This is the floor of a six-armed drone's frame: arms are clamped above it and landing legs hang below. Quantity: 2,000 a year.

From the body's centre, with x along the skids:
- Arms lie at 30°, 90° and so on. Along each, clamps bear at 82 and 138 mm, with 4.9 mm pegs, 1.5 mm high, on the axis. M5 bolts come down 26 mm either side and must be held here.
- Four leg sockets bear from below, each taking four M4 screws from above, at x = ±52.5 and ±79.5, y = ±87.5 and ±112.5.
- A circuit board stands on four M3 spacers at (±25, ±43.3).
- Leads pass down between x = 97 and 128, within 10 mm of the x axis.
- The shell's inside is 153 mm out at the arms, 154.7 mm between.

At full throttle each arm presses down with 1.7 kN at 82 mm and pulls up with 1.8 kN at 138 mm. A hard landing brings 1.1 kN and about 70 N m to each socket. Spray may reach it.

Every interface is a hole in one plane, so a flat laser-cut plate does the job, in 6061-T6, anodised against spray. It is 3 mm thick because the leg sockets bend it locally. Landing is its hardest case and must be proved by a drop test.

The outline has flats 146 mm out at the arms and 150 mm between them, with 8 mm corners. That takes in the outer clamps and leaves 4 mm or more to the shell.

Nobody can hold 24 loose nuts under the plate, so its 6.4 mm holes take M5 clinch nuts pressed in from below; the bolts' pull seats them harder. The pegs drop into 5 mm holes and fix each clamp's place. The leg screws get 4.5 mm clearance holes, and the board's spacers are pressed into 4.2 mm holes.

Two 44 mm windows lie at x = ±112; the one at +112 passes the leads. There is a third 44 mm opening in the middle.

The model, in CadQuery:

```python
"""Lower plate."""

import math
import cadquery as cq

ARM_Z = 518  # arm axes above the floor
ARM_ANGLES = [30 + 60 * k for k in range(6)]
CLEAR = {3: 3.4, 4: 4.5, 5: 5.5, 8: 8.4}  # clearance holes, by thread
CLINCH_HOLE = {3: 4.2, 4: 5.4, 5: 6.4}
SHELL_WALL = 2
PLATE_Z = 24
PLATE_CORNER = 8
LOWER_PLATE_T = 3  # it carries the legs
PLATE_ARM = 146
LOWER_PLATE_GAP = 150
LOWER_OPENING_D, WINDOW_D, WINDOW_R = 44, 44, 112
SEAT_STATIONS = (82, 138)  # of the two saddles, along each arm
SEAT_BOLT_Y = 26
CLAMP_BOLTS = [(SEAT_STATIONS[0], -SEAT_BOLT_Y), (SEAT_STATIONS[1], SEAT_BOLT_Y)]
PLATE_BOLTS = [(x, -y) for x, y in CLAMP_BOLTS]
PEG_HOLE = 5
BOARD_SCREW_R = 50
STANDOFF_D = CLINCH_HOLE[3]
LEG_X, LEG_LEAN = 66, 25
LEG_TOP_Z = ARM_Z - PLATE_Z - LOWER_PLATE_T - SHELL_WALL
SKID_Y = 320
SKID_Z = 14
SOCKET_SHIFT = 1.5  # of the flange's middle from the leg's axis
SOCKET_SCREWS = [(x, y + SOCKET_SHIFT) for x in (-13.5, 13.5) for y in (-12.5, 12.5)]


def tan(angle):
    return math.tan(math.radians(angle))


def polar(radius, angle):
    return radius * math.cos(math.radians(angle)), radius * math.sin(math.radians(angle))


def turned(x, y, angle):
    c, s = polar(1, angle)
    return x * c - y * s, x * s + y * c


def leg_y(z):
    """How far out a leg's axis lies at that height."""
    return SKID_Y - (z - SKID_Z) * tan(LEG_LEAN)


def hexagon(flat, thickness):
    """A six-sided plate with a corner on +x; flat is the distance from its middle to a side."""
    return cq.Workplane("XY").polygon(6, 2 * flat / math.cos(math.radians(30))).extrude(thickness)


def body_plan(arm, gap, thickness, corner):
    """Twelve sides: six face the arms, six the gaps between them."""
    gap_sides = hexagon(gap, thickness).rotate((0, 0, 0), (0, 0, 1), 30)
    return hexagon(arm, thickness).intersect(gap_sides).edges("|Z").fillet(corner)


def socket_screw_spots():
    """The screws of the four sockets under the lower plate where the legs end."""
    return [
        turned(leg_x + x, leg_y(LEG_TOP_Z) + y, turn)
        for turn in (0, 180)
        for leg_x in (-LEG_X, LEG_X)
        for x, y in SOCKET_SCREWS
    ]


def at_every_arm(points):
    return [turned(x, y, angle) for angle in ARM_ANGLES for x, y in points]


SEAT_PEGS = [(x, 0) for x in SEAT_STATIONS]
BOARD_SCREWS = [polar(BOARD_SCREW_R, angle) for angle in (60, 120, 240, 300)]

plate = body_plan(PLATE_ARM, LOWER_PLATE_GAP, LOWER_PLATE_T, PLATE_CORNER)
for d, spots in (
    (LOWER_OPENING_D, [(0, 0)]),
    (WINDOW_D, [(WINDOW_R, 0), (-WINDOW_R, 0)]),
    (CLINCH_HOLE[5], at_every_arm(CLAMP_BOLTS + PLATE_BOLTS)),
    (PEG_HOLE, at_every_arm(SEAT_PEGS)),
    (CLEAR[4], socket_screw_spots()),
    (STANDOFF_D, BOARD_SCREWS),
):
    plate = plate.cut(cq.Workplane("XY").pushPoints(spots).circle(d / 2).extrude(LOWER_PLATE_T))

result = plate
```
